A robotic mower keeps its battery, circuit boards and motors in an open-topped tub. This part closes it.

Datum: ground under the wheel axle, x forward, y left, z up, mm.

- The tub's rim is 2.7 thick with its top at z 150. Its outer face lies 0.4 inside a plan with corners (298, ±55), (255, ±100), (95, ±152), (-95, ±152), (-116.5, ±112), (-137.5, ±36), with radii 25, 40, 40, 8, 60, 60.
- A foam ring 3.6 wide and 3 high, stuck to this part by its adhesive back, seals on the rim; it should be squeezed to 2.
- Screw bosses, tops at z 152: (-121, ±25), (50, ±137), (160, ±116), (274, ±58).
- Motors and wiring reach z 168.
- The outer shell stands on this part at (-70, ±114), z 190, over pillars of the tub, 15 across at their tops at z 187.8. A 4.2 screw comes up through each pillar and this part into the shell; an O-ring in the pillar's top seals round it against this part.
- One lead passes at (-62, 50) through a rubber grommet for a 16 hole.
- Splash protection IP54; shaded from the sun. It comes off for service.
- Yearly need: 8,000.

The cover must seal a long rim and still come off, so it is a stiff moulded lid on eight screws. ABS is enough because no sun reaches it. The wall is 2.2 mm.

Two lips form a groove that holds the foam ring over the rim. The outer lip hangs 2.4 mm below the rim's top, so drips fall outside the tub. The shelf lies at z 152 on the bosses, which sets the foam's squeeze at 1 mm whatever the screw torque.

A dome with sides sloping 10° rises to z 176 and leaves about 6 mm over the motors and wiring. Two turrets reach z 190, so the shell's load passes straight through the wall into the tub's pillars. A round recess 0.75 mm deep at each of the eight screws takes an O-ring under the head. The grommet's 16 mm hole is in the flat top.

The model, in CadQuery:

```python
"""Rain cover."""

import math
import cadquery as cq

SIDES = (-1, 1)  # right, left
DRAFT, RIB_DRAFT = 1.0, 0.6
SHELL_SCREWS = [(-70, 114, 190), (162, 180, 138), (286, 128, 138)]  # x, y, foot of the boss
TUB_WAIST = 108
TUB_RIM_Z = 150
TUB_RIM_T = 2.7
TUB_Y, TUB_FRONT_X = 152, 298
TUB_REAR = [(-95, TUB_Y, 8), (-116.5, 112, 60), (-137.5, 36, 60)]
TUB_FRONT = [(TUB_FRONT_X, 55, 25), (255, 100, 40), (95, TUB_Y, 40)]
GROMMET_HOLE = 16
COVER_WALL = 2.2
COVER_TOP_Z = 176
SEAL_GAP = 2
SEAL_W = 3.6
COVER_Z = TUB_RIM_Z + SEAL_GAP
COVER_DOME = [(284, 34, 12), (252, 72, 30), (85, 128, 40), (-104, 128, 16)]
COVER_SCREWS = [(-121, 25), (50, 137), (160, 116), (274, 58)]
COVER_GROMMET = (-62, 50)
SCREW_GROOVE = (6.8, 0.75)


def lean(height, draft=DRAFT):
    return height * math.tan(math.radians(draft))


def both_sides(half):
    """A plan that is symmetric about the x axis, from the corners of its left half, front to rear."""
    return half + [(x, -y, r) for x, y, r in reversed(half)]


def pairs(places):
    """Each place (x, y, ...) on the right and on the left."""
    return [(x, side * y, *rest) for x, y, *rest in places for side in SIDES]


def outline(corners, z, inset=0.0):
    """A closed wire at height z through corners (x, y, radius), moved inward by inset."""
    points = [cq.Vector(x, y) for x, y, _ in corners]
    ways = [(b - a).normalized() for a, b in zip(points[-1:] + points, points + points[:1])]
    normals = [cq.Vector(way.y, -way.x) for way in ways]  # outward
    arcs = []
    for p, a, b, (_, _, r) in zip(points, normals, normals[1:], corners):
        centre = p - (a + b) * (r / (1 + a.dot(b)))
        arcs.append([centre + n * (r - inset) for n in (a, (a + b).normalized(), b)])

    wire = cq.Workplane("XY", origin=(0, 0, z)).moveTo(arcs[-1][2].x, arcs[-1][2].y)
    for start, middle, end in arcs:
        wire = wire.lineTo(start.x, start.y).threePointArc((middle.x, middle.y), (end.x, end.y))
    return wire.wire().val()


def prism(corners, z0, z1, draft=DRAFT, inset=0.0):
    """The outline at z0, carried to z1 and narrowing on the way by the draft."""
    wires = [outline(corners, z0, inset), outline(corners, z1, inset + lean(z1 - z0, draft))]
    return cq.Workplane(obj=cq.Solid.makeLoft(wires, True))


ROOM_PLAN = both_sides(TUB_FRONT + TUB_REAR)
RIM_INSET = lean(TUB_RIM_Z - TUB_WAIST, RIB_DRAFT)
SEAL_MIDDLE = RIM_INSET + TUB_RIM_T / 2


def cover_body(wall):
    """The rain cover as a solid: shelf, dome, and a turret under each rear boss of the shell."""
    shelf, edge = COVER_Z + COVER_WALL, SEAL_MIDDLE - SEAL_W / 2 - 0.5
    body = prism(ROOM_PLAN, TUB_RIM_Z - 2.4 - wall, shelf - wall, inset=edge - (0 if wall else 1.8))
    body = body.union(prism(both_sides(COVER_DOME), COVER_Z - 1, COVER_TOP_Z - wall, 10, wall))
    for x, y, foot in pairs(SHELL_SCREWS[:1]):
        radius, height = 20.6 / 2 - wall, foot - wall - (COVER_Z - 1)
        turret = cq.Solid.makeCone(radius + lean(height), radius, height, cq.Vector(x, y, COVER_Z - 1))
        body = body.union(cq.Workplane(obj=turret))
    return body


inner = SEAL_MIDDLE + SEAL_W / 2 + 0.5
# inner lip of the seal's groove
lip = prism(ROOM_PLAN, TUB_RIM_Z - 2.4, COVER_Z + 1, -DRAFT, inner).cut(
    prism(ROOM_PLAN, TUB_RIM_Z - 2.4, COVER_Z + 1, DRAFT, inner + 1.5)
)
screw_holes = (
    cq.Workplane("XY", origin=(0, 0, COVER_Z - 1))
    .pushPoints(pairs(COVER_SCREWS) + pairs([SHELL_SCREWS[0][:2]]))
    .circle(2.3)
    .extrude(50)
)
grommet_hole = (
    cq.Workplane("XY", origin=(0, 0, COVER_Z - 1))
    .pushPoints([COVER_GROMMET])
    .circle(GROMMET_HOLE / 2)
    .extrude(50)
)
screw_grooves = (
    cq.Workplane("XY", origin=(0, 0, COVER_Z + COVER_WALL))
    .pushPoints(pairs(COVER_SCREWS))
    .circle(SCREW_GROOVE[0] / 2)
    .extrude(-SCREW_GROOVE[1])
)

result = (
    cover_body(0)
    .cut(cover_body(COVER_WALL))
    .union(lip)
    .cut(screw_holes)
    .cut(grommet_hole)
    .cut(screw_grooves)
)
```
